- Slide-in frame for one 2.5-inch drive (69.85 x 100.45 x 15 mm, 150 g), changed by hand in a running server.
- Datums: bay middle (x), tray front (y, rearward), frame underside (z).
- Drive's connector end: y = 125.95. Its bottom M3 holes are 61.72 mm apart, 14 and 90.6 mm from that end; screw heads are 5.4 mm, countersunk.
- Bay: 77.2 mm clear, 17.5 mm pitch. Side ledges under the frame, 1.2 mm wide, reach in to x = ±36.1.
- An ejector lever turns on a 3 mm pin at (-33.5, -4), opens 50° and hooks the left bay wall. Sideways play at the mouth must stay under 0.5 mm a side.
- A sprung release tab needs a 3 x 5 mm socket at (28, 14.9).
- A clear strip, 1.5 mm thick, runs along x = 36.2 from z = 7.5 to 13.5. It shows light at the front at z = 7.5 to 9.5 and 11.5 to 13.5.
- Plastic, if used: V-0.
- 16,000 a year.

A lever pivot, a tab socket, lamp windows and screw seats in one frame call for moulding, and 16,000 a year pays for the tool. The material is V-0 PC-ABS.

The floor is 75.4 mm wide and 1.8 mm thick, so it covers the full 1.2 mm width of each ledge and reaches 0.4 mm past it. A large opening in its middle saves plastic. Four countersinks take the drive screws from below.

At the front the floor thickens to a 3 mm deck, which holds the lever's pin. The deck widens to 76.6 mm. That leaves 0.3 mm a side in the bay mouth, so the lever's hook can't drift out of the wall. A 3 mm post stops the lever at 50°.

The left wall rises to 13.5 mm. The right one stops at 7.5 mm and forms the shelf for the clear strip, which ends in a lamp block with two windows.

The tool parts at the underside. Upright walls have 0.6° of draft, and one slide forms the windows.

CAD program (FreeCAD, mm):

```python
"""Carrier."""

import math

import FreeCAD as App
import Part
from FreeCAD import Vector


def span(middle, size):
    return middle - size / 2, middle + size / 2


DRIVE = (69.85, 100.45, 15)
DRIVE_Y = 25.5
DRIVE_HOLES = [(x, DRIVE_Y + DRIVE[1] - y) for x in span(0, 61.72) for y in (14, 90.6)]
CARRIER_W = 75.4
CARRIER_WALL = 1.8
CARRIER_FLOOR = 1.8
CARRIER_DECK = 3
CARRIER_TOP = 16.2
CARRIER_PIVOT, CARRIER_OPEN, TAB_ROOT, LIGHT_X, LIGHT_T, LIGHT_Z = (-33.5, -4), 50, (28, 11.4), 36.2, 1.5, ((7.5, 9.5), (11.5, 13.5))
SLOPE = math.tan(math.radians(0.6))
Z = Vector(0, 0, 1)


def stop_pin(edge, angle, d):
    """The middle of a pin that an edge of a lever meets when it has turned by angle."""
    a, b = (Vector(*point, 0) for point in edge)
    middle = (a + b) * 0.5 + (b - a).normalize().cross(Z) * (d / 2)
    turned = App.Rotation(Z, angle).multVec(middle)
    return turned.x, turned.y


def block(x, y, z):
    return Part.makeBox(x[1] - x[0], y[1] - y[0], z[1] - z[0], Vector(x[0], y[0], z[0]))


def tapered_block(x, y, z):
    """A block whose four sides lean inwards from its base."""
    d = (z[1] - z[0]) * SLOPE
    # a wedge narrows along its y, which is turned up to z
    wedge = Part.makeWedge(
        x[0], z[0], -y[1], -y[1] + d, x[0] + d,
        x[1], z[1], -y[0], -y[0] - d, x[1] - d,
    )
    return wedge.rotated(Vector(0, 0, 0), Vector(1, 0, 0), 90)


def sweep(points, direction):
    return Part.Face(Part.makePolygon(points + points[:1])).extrude(direction)


def prism(points, ends):
    return sweep([Vector(x, y, ends[0]) for x, y in points], Vector(0, 0, ends[1] - ends[0]))


CLAW = [(-1.5, 8.6), (-6.2, 9.2), (-6.2, 7.4), (-4.3, 7.4)]
KNUCKLE = [(-4.3, -4), (-2.3, -5.5), (2.5, -5.5), (8.5, -1)]


def pivoted(points):
    return [(CARRIER_PIVOT[0] + u, CARRIER_PIVOT[1] + v) for u, v in points]


def symmetric(half):
    return half + [(-x, y) for x, y in half[::-1]]


half, end = CARRIER_W / 2, DRIVE_Y + DRIVE[1] - 2
post = pivoted([stop_pin(CLAW[:2], -CARRIER_OPEN, 3)])
mouth, inner = half + 0.6, half - CARRIER_WALL  # the deck fills the bay's mouth, so that the claw stays in its seat

deck = prism(
    symmetric([(mouth, -3), (mouth, 12), (half, 16), (half, DRIVE_Y - 3)])
    + pivoted(KNUCKLE)
    + [(-22, -1), (20, -1), (24, -5), (mouth, -5)],
    (0, CARRIER_DECK),
)
carrier = (
    block((-half, half), (0, end), (0, CARRIER_FLOOR))
    .fuse(deck)
    .cut(block(span(0, 48), (DRIVE_Y + 18, end - 20), (0, CARRIER_FLOOR)))
    .fuse(tapered_block((-half, -inner), (16, end), (CARRIER_FLOOR, LIGHT_Z[1][1])))
    .fuse(tapered_block((inner, half), (-3, end), (CARRIER_FLOOR, LIGHT_Z[0][0] + 0)) if False else
          tapered_block((inner, half), (-3, end), (CARRIER_FLOOR, LIGHT_Z[0][0])))
    .removeSplitter()
)
carrier = carrier.makeFillet(
    CARRIER_WALL / 2,
    [
        e
        for e in carrier.Edges
        if abs(abs(e.CenterOfMass.x) - inner) < 0.01 and e.BoundBox.YLength > 50
    ],
)

# the lamp block
lamp = tapered_block((33.4, mouth), (-5, 2), (CARRIER_DECK, CARRIER_TOP))
corner = Vector(35, -2.5, CARRIER_DECK)
height = CARRIER_TOP - CARRIER_DECK
lean = height * SLOPE
# its inner corner is sharp at the deck and rounder towards the top
lamp = (
    lamp.cut(
        sweep(
            [corner, corner + Vector(5, 0, 0), corner + Vector(5, 0, height), corner + Vector(-lean, 0, height)],
            Vector(0, 5, 0),
        )
    )
    .cut(
        sweep(
            [corner, corner + Vector(0, 5, 0), corner + Vector(0, 5, height), corner + Vector(0, -lean, height)],
            Vector(5, 0, 0),
        )
    )
    .cut(Part.makeCone(0, lean, height, corner, Z, 90).rotated(corner, Z, 180))
)
carrier = carrier.fuse(lamp)
for z in LIGHT_Z:
    carrier = carrier.cut(block(span(LIGHT_X, LIGHT_T), (-5, -2.5), z))

for x, y in post:
    carrier = carrier.fuse(Part.makeCylinder(3 / 2, 3, Vector(x, y, CARRIER_DECK)))
carrier = carrier.cut(Part.makeCylinder(3 / 2, CARRIER_DECK, Vector(*CARRIER_PIVOT, 0))).cut(
    block(span(TAB_ROOT[0], 3), span(TAB_ROOT[1] + 3.5, 5), (0, CARRIER_DECK))
)

# the drive's screws, sunk from below
for x, y in DRIVE_HOLES:
    carrier = carrier.cut(Part.makeCylinder(3.2 / 2, CARRIER_TOP, Vector(x, y, 0)))
    carrier = carrier.cut(Part.makeCone(5.6 / 2, 0, 5.6 / 2, Vector(x, y, 0)))

result = carrier.removeSplitter()
Part.show(result)
```
